- Carries a seated rider's feet on a walking chair, and folds up by hand so that the rider can stand on the ground to get on or off.
- It hangs between two chassis plates, 320 mm apart inside. From the pivot axis, x is forward and z up.
- Pivot: a 15.95 mm pin on each side, reaching 16 mm inward, in a flanged dry bush 18 mm outside with a 1 mm flange.
- Two more such pins on each side are stops: at (110, −31) for the feet's position and at (−41, 103) for the folded one, 105 degrees further.
- The feet rest 19 mm below the pivot, and need about 250 mm of length and something to stop the toes.
- Load: 800 N down, 115 mm ahead of the pivot and 70 mm off the middle.
- One a year, for outdoor use.

One piece of 4 mm 5052-H32, laser-cut and folded, gives floor, sides and toe stop without a weld; this alloy bends at an inside radius of one thickness.

The floor is 255 mm long. Its sides turn up 28 mm and run back into two ears with the bush seats, 20 mm behind the floor and above it. At 317 mm over the sides, 0.5 mm is left beside each bush flange. The seats are reamed in line after bending, since a fold can't hold that alignment.

Down, the floor lies on the front stops, almost under the load. As a beam between its sides, if its whole length shares the load, it sees 43 Nm at the nearest row of holes: 43,000/(183 × 4²/6) = 88 MPa, under half of yield. Folded, the upper edges of the sides meet the other stops.

The front edge turns up at 60 degrees as a toe lip. Twelve 24 mm holes save weight and let dirt fall through.

CAD program (build123d, mm):

```python
"""Footrest."""

import math
from build123d import *

BUSH_FLANGE = 1
LEAD = 0.3
AXLE_SEAT = 18
CHASSIS_IN = 160
FOOTREST_T = 4
FOOTREST_X, FOOTREST_Z, FOOTREST_FLANGE, TOE_LIP, TOE_LIP_ANGLE = (305, 560), 212, 28, 36, 60
FOOTREST_EAR = (-20, 23)
EAR_R = 14
FOOTREST_PLAY = 0.5


def polar(length, angle, start=(0, 0)):
    return (start[0] + length * math.cos(math.radians(angle)), start[1] + length * math.sin(math.radians(angle)))


def heading(p, q):
    return math.degrees(math.atan2(q[1] - p[1], q[0] - p[0]))


def meet(p, r, q, s, side):
    """The point r from p and s from q, to the left (1) or right (-1) of the line from p to q."""
    d = math.dist(p, q)
    return polar(r, heading(p, q) + side * math.degrees(math.acos((r * r + d * d - s * s) / (2 * r * d))), p)


def belt(*lobes):
    """A face drawn anticlockwise round circles (centre, radius, bow). A negative radius is a hollow; bow is the radius of the edge to the next circle, 0 if straight."""
    spans = []
    for (p, r, bow), (q, s, _) in zip(lobes, lobes[1:] + lobes[:1]):
        if bow:
            hub = meet(p, abs(bow - r), q, abs(bow - s), math.copysign(1, bow))
            normals = [heading(hub, c) + (180 if bow < 0 else 0) for c in (p, q)]
        else:
            normals = [heading(p, q) - math.degrees(math.acos((r - s) / math.dist(p, q)))] * 2
        spans.append((polar(r, normals[0], p), polar(s, normals[1], q), normals))
    with BuildSketch(mode=Mode.PRIVATE) as face:
        with BuildLine():
            for (p, r, bow), before, (start, end, normals) in zip(lobes, spans[-1:] + spans, spans):
                sweep = (normals[0] - before[2][1]) % 360 - (360 if r < 0 else 0)
                ThreePointArc(before[1], polar(r, before[2][1] + sweep / 2, p), start)
                RadiusArc(start, end, -bow) if bow else Line(start, end)
        make_face()
    return face.sketch


def mouths(part, *diameters):
    """The rims of a part's holes of those diameters."""
    return part.edges().filter_by(GeomType.CIRCLE).filter_by(lambda e: any(abs(2 * e.radius - d) < 1e-6 for d in diameters) and e.is_closed)


def plate(outline, thickness, holes, windows=(), seats=()):
    """A flat plate on z = 0 with round holes (x, y, diameter) and windows. Holes of the diameters in seats have a lead-in on both faces."""
    with BuildPart() as part:
        with BuildSketch():
            add(outline)
            for x, y, d in holes:
                with Locations((x, y)):
                    Circle(d / 2, mode=Mode.SUBTRACT)
            for window in windows:
                add(window, mode=Mode.SUBTRACT)
        extrude(amount=thickness)
        if seats:
            chamfer(mouths(part, *seats), LEAD)
    return part.part


FOOTREST_HALF = CHASSIS_IN - BUSH_FLANGE - FOOTREST_PLAY
FOOTREST_PIVOT = (FOOTREST_X[0] + FOOTREST_EAR[0], FOOTREST_Z - FOOTREST_T + FOOTREST_EAR[1])


def flange(t, height, start, length, angle=90, inside=None):
    """A flange bent down from a web under z = 0. start: a plane on the web's upper face at the bend's beginning, x outward and z along the bend."""
    radii = (inside or t, (inside or t) + t)
    hub, outer = (0, -radii[1]), 90 - angle
    with BuildPart(mode=Mode.PRIVATE) as part:
        with BuildSketch(start):
            with BuildLine():
                for r in radii:
                    CenterArc(hub, r, outer, angle)
                root = [polar(r, outer, hub) for r in radii]
                Polyline(root[0], *[polar(height - radii[1], -angle, p) for p in root], root[1])
                Line((0, 0), (0, -t))
            make_face()
        extrude(amount=length)
    return part.part


def pan(t, x0, x1, half, tabs, depth, screws, screw_d, holes=(), web_half=None, extra=()):
    """Bent sheet: a web under z = 0, and flanges (from, to) whose outer faces lie at y = +-half, with screws (x, drop) through them."""
    edge = half - 2 * t
    with BuildPart() as part:
        with BuildSketch():
            with Locations(((x0 + x1) / 2, 0)):
                Rectangle(x1 - x0, 2 * (web_half or edge))
            for a, b in tabs:
                with Locations(((a + b) / 2, 0)):
                    Rectangle(b - a, 2 * edge)
            for x, y, d in holes:
                with Locations((x, y)):
                    Circle(d / 2, mode=Mode.SUBTRACT)
        extrude(amount=-t)
        for a, b in tabs:
            add(flange(t, depth, Plane((a, edge, 0), x_dir=(0, 1, 0), z_dir=(1, 0, 0)), b - a))
            add(flange(t, depth, Plane((b, -edge, 0), x_dir=(0, -1, 0), z_dir=(-1, 0, 0)), b - a))
        for more in extra:
            add(more)
        for x, drop in screws:
            with Locations(Plane((x, 0, -drop), z_dir=(0, 1, 0))):
                Hole(screw_d / 2)
    return part.part


def footrest_blank():
    """Drawn upside down, with its toe lip; the pivot axis lies at x = 285, z = -23. Its sides turn up too, and run back into two ears for the pivot's bushes."""
    x0, x1 = FOOTREST_X
    half, eye = FOOTREST_HALF - 3 * FOOTREST_T, (FOOTREST_PIVOT[0], -FOOTREST_EAR[1])
    holes = [(x, y, 24) for x in (x0 + 60, x0 + 130, x0 + 200) for y in (-105, -35, 35, 105)]
    lip = flange(FOOTREST_T, TOE_LIP, Plane((x1, half - 4, 0), x_dir=(1, 0, 0), z_dir=(0, -1, 0)), 2 * half - 8, TOE_LIP_ANGLE)
    root_r = (FOOTREST_FLANGE - FOOTREST_EAR[1] + EAR_R) / 2
    ear = plate(belt((eye, EAR_R, 0), ((x0 + 2 * root_r, root_r - FOOTREST_FLANGE), root_r, 0)), FOOTREST_T, [(*eye, AXLE_SEAT)])
    ears = [Plane.XZ.offset(y) * ear for y in (-FOOTREST_HALF, FOOTREST_HALF - FOOTREST_T)]
    with BuildPart() as part:
        add(pan(FOOTREST_T, x0, x1, FOOTREST_HALF, [(x0, x1 - 8)], FOOTREST_FLANGE, [], 0, holes, half, [lip, *ears]))
        fillet([e for e in part.edges() if abs(e.length - FOOTREST_T) < 1e-6 and e.center().X > x1 - 9 and e.center().Z < 5 - FOOTREST_FLANGE], 6)
    return part.part


with BuildPart() as part:
    add(footrest_blank())
    chamfer(mouths(part, AXLE_SEAT).filter_by(lambda e: abs(e.arc_center.Y) > FOOTREST_HALF - 1), LEAD)

result = part.part
```
